Between an electric motor and a worm sits a short coupling, which is this part. It must turn the worm but pass no thrust to the motor, and it is fitted unseen, when the motor is slid on. Zero is the motor's face; distances run into the gearbox.

- Motor shaft: 14 mm, ending at 30 mm, with a 5 mm key; keyway to 9.3 mm from the axis.
- Worm: 32 external teeth, module 1, 20 degrees, 34 mm over the tips, from 16 to 28 mm, cut with 0.25 mm of play. Its end, at 16 mm, has a 25 mm bore, 35 mm deep.
- Surroundings: a fixed bell with a 53 mm opening.
- Torque 6 Nm at the peak, reversing, 1,400 rpm.
- The part must stay put on the motor's shaft.
- Greased once, at assembly.
- 30,000 a year.

Straight teeth, a keyway and 30,000 a year suit pressing and sintering. All the teeth lie along the press stroke, in a socket open at one end. The bore, the tooth points and one thread are cut afterwards.

The motor's shaft reaches past the worm's end, so the sleeve is double: a nose inside the worm and a toothed ring, 42 mm across, outside it. The nose is 24.6 mm, leaves 2.7 mm of wall at the keyway's corners, and leads the teeth by 6 mm with a tapered tip. It centres the sleeve first, and pointed teeth then find their gaps.

The bore ends in a shoulder that rests on the shaft's end. This sets the depth and leaves 11 mm of tooth engaged. At 16 mm radius, 6 Nm is 375 N. On the 8 mm clear of the points, one tooth alone would see 375 / (8 x 1.7) = 28 MPa.

An M5 grub screw in the 30 mm hub presses on the key and stops the sleeve creeping along the shaft.

The model, in FreeCAD:

```python
"""Input sleeve. Z runs out of the gearbox towards the motor, whose face is at z = 109; the sleeve is drawn 1 mm deeper in the gearbox than the motor's shaft holds it."""

import math
import FreeCAD as App
import Part
from FreeCAD import Vector

DRAFT = 1.5
LEAD_IN = 0.7
FLANK = 20
MOTOR_FACE = 109
MOTOR_SHAFT, MOTOR_SHAFT_LONG, MOTOR_KEY_W, MOTOR_KEY_TO = 14, 30, 5, 9.3  # keyway DIN 6885
SPLINE_M = 1
SPLINE_Z = 32
SPLINE_FROM = 81
WORM_END = 93
POINT_W, POINT_ANGLE = 2.9, 30  # the vee between the ends of two coupling teeth
SLEEVE_POINTS = (15.4, 16.5)
SLEEVE_D, SLEEVE_STEP, SLEEVE_HUB, SLEEVE_END = 42, 97, 30, 105
NOSE_D, NOSE_TIP, NOSE_TAPER, NOSE_ANGLE, NOSE_BORE = 24.6, 75, 3, 25, 11  # the sleeve's nose enters the worm before the teeth meet
SHAFT_STOP = MOTOR_FACE - MOTOR_SHAFT_LONG - 1  # the sleeve is pushed onto the motor's shaft as far as this shoulder
GRUB_D = 5
GRUB_AT = 101

ORIGIN = Vector(0, 0, 0)
Z_AXIS = Vector(0, 0, 1)


def lean(depth, angle=DRAFT):
    return depth * math.tan(math.radians(angle))


def polar(r, angle):
    return Vector(r * math.cos(math.radians(angle)), r * math.sin(math.radians(angle)), 0)


def turned(profile):
    """A body of revolution about Z, from (radius, z) corners."""
    points = [Vector(r, 0, z) for r, z in profile]
    face = Part.Face(Part.makePolygon(points + points[:1]))
    return face.revolve(ORIGIN, Z_AXIS, 360)


def bored(d, mouth, floor):
    """A seat along Z, with a lead-in at its mouth."""
    return turned([(0, mouth), (d / 2 + LEAD_IN, mouth), (d / 2, mouth + math.copysign(LEAD_IN, floor - mouth)), (d / 2, floor), (0, floor)])


def tooth_gap(module, teeth, angle, play, root, outside):
    """The gap between two involute teeth, centred on +X and widened by play, between two radii."""
    pitch = module * teeth / 2
    base = pitch * math.cos(math.radians(angle))

    def involute(r):
        pressure = math.acos(min(base / r, 1))
        return math.tan(pressure) - pressure

    flank = [polar(r, math.degrees((math.pi * module / 2 + play) / (2 * pitch) + involute(r) - involute(pitch))) for r in (root, pitch, outside)]
    other = [Vector(p.x, -p.y, 0) for p in flank]
    return Part.Face(Part.Wire([
        Part.Arc(*other).toShape(),
        Part.LineSegment(other[2], flank[2]).toShape(),
        Part.Arc(*flank[::-1]).toShape(),
        Part.LineSegment(flank[0], other[0]).toShape(),
    ]))


def spline_gap(play):
    return tooth_gap(SPLINE_M, SPLINE_Z, FLANK, play, SPLINE_M * (SPLINE_Z / 2 - 1.25), SPLINE_M * (SPLINE_Z / 2 + 1.35))


def tooth_points(inner, outer):
    """The vees that point the ends of the coupling teeth, going up from SPLINE_FROM, so that they find their gaps unseen."""
    def slot(w, z):
        return Part.Wire([
            Part.Arc(Vector(outer, -w, z), Vector(outer + w, 0, z), Vector(outer, w, z)).toShape(),
            Part.LineSegment(Vector(outer, w, z), Vector(inner, w, z)).toShape(),
            Part.Arc(Vector(inner, w, z), Vector(inner - w, 0, z), Vector(inner, -w, z)).toShape(),
            Part.LineSegment(Vector(inner, -w, z), Vector(outer, -w, z)).toShape(),
        ])

    depth = 2 * SPLINE_M
    vee = Part.makeLoft([slot(POINT_W / 2, SPLINE_FROM), slot(POINT_W / 2 - lean(depth, POINT_ANGLE), SPLINE_FROM + depth)], True, True)
    return [vee.rotated(ORIGIN, Z_AXIS, (k + 0.5) * 360 / SPLINE_Z) for k in range(SPLINE_Z)]


def sleeve_socket():
    """The toothed recess in the sleeve that takes the worm's toothed end."""
    pitch = SPLINE_M * SPLINE_Z / 2
    depth = WORM_END - SPLINE_FROM
    # the seam of this cylinder lies away from the tooth
    tips = Part.makeCylinder(pitch - 0.7 * SPLINE_M, depth).rotated(ORIGIN, Z_AXIS, 180)
    tooth = spline_gap(0).extrude(Vector(0, 0, depth)).cut(tips)
    teeth = [tooth.rotated(ORIGIN, Z_AXIS, k * 360 / SPLINE_Z) for k in range(SPLINE_Z)]
    socket = Part.makeCylinder(pitch + 1.25 * SPLINE_M, depth).cut(teeth)
    return socket.translated(Vector(0, 0, SPLINE_FROM))


def sleeve_bore():
    """The hole and keyway as pressed, before boring."""
    length = SLEEVE_END - NOSE_TIP
    hole = Part.makeCylinder(NOSE_BORE / 2, length, Vector(0, 0, NOSE_TIP))
    keyway = Part.makeBox(MOTOR_KEY_TO, MOTOR_KEY_W, length, Vector(0, -MOTOR_KEY_W / 2, NOSE_TIP))
    return hole.fuse(keyway)


nose = NOSE_D / 2
sleeve = turned([(0, SPLINE_FROM), (SLEEVE_D / 2, SPLINE_FROM), (SLEEVE_D / 2, SLEEVE_STEP),
                 (SLEEVE_HUB / 2, SLEEVE_STEP), (SLEEVE_HUB / 2, SLEEVE_END), (0, SLEEVE_END)])
sleeve = sleeve.cut(sleeve_socket())
# the nose stands on the floor of the socket
sleeve = sleeve.fuse(turned([(0, NOSE_TIP), (nose - lean(NOSE_TAPER, NOSE_ANGLE), NOSE_TIP), (nose, NOSE_TIP + NOSE_TAPER),
                             (nose, WORM_END), (0, WORM_END)]))
sleeve = sleeve.cut(sleeve_bore())
sleeve = sleeve.cut(bored(MOTOR_SHAFT, SLEEVE_END, SHAFT_STOP))
sleeve = sleeve.cut(tooth_points(*SLEEVE_POINTS))

grub = Part.makeCylinder(GRUB_D / 2, SLEEVE_HUB)
grub.Placement = App.Placement(Vector(0, 0, GRUB_AT), App.Rotation(Vector(1, 1, 1), 120))  # along +X
sleeve = sleeve.cut(grub)

result = sleeve.removeSplitter()
Part.show(result)
```
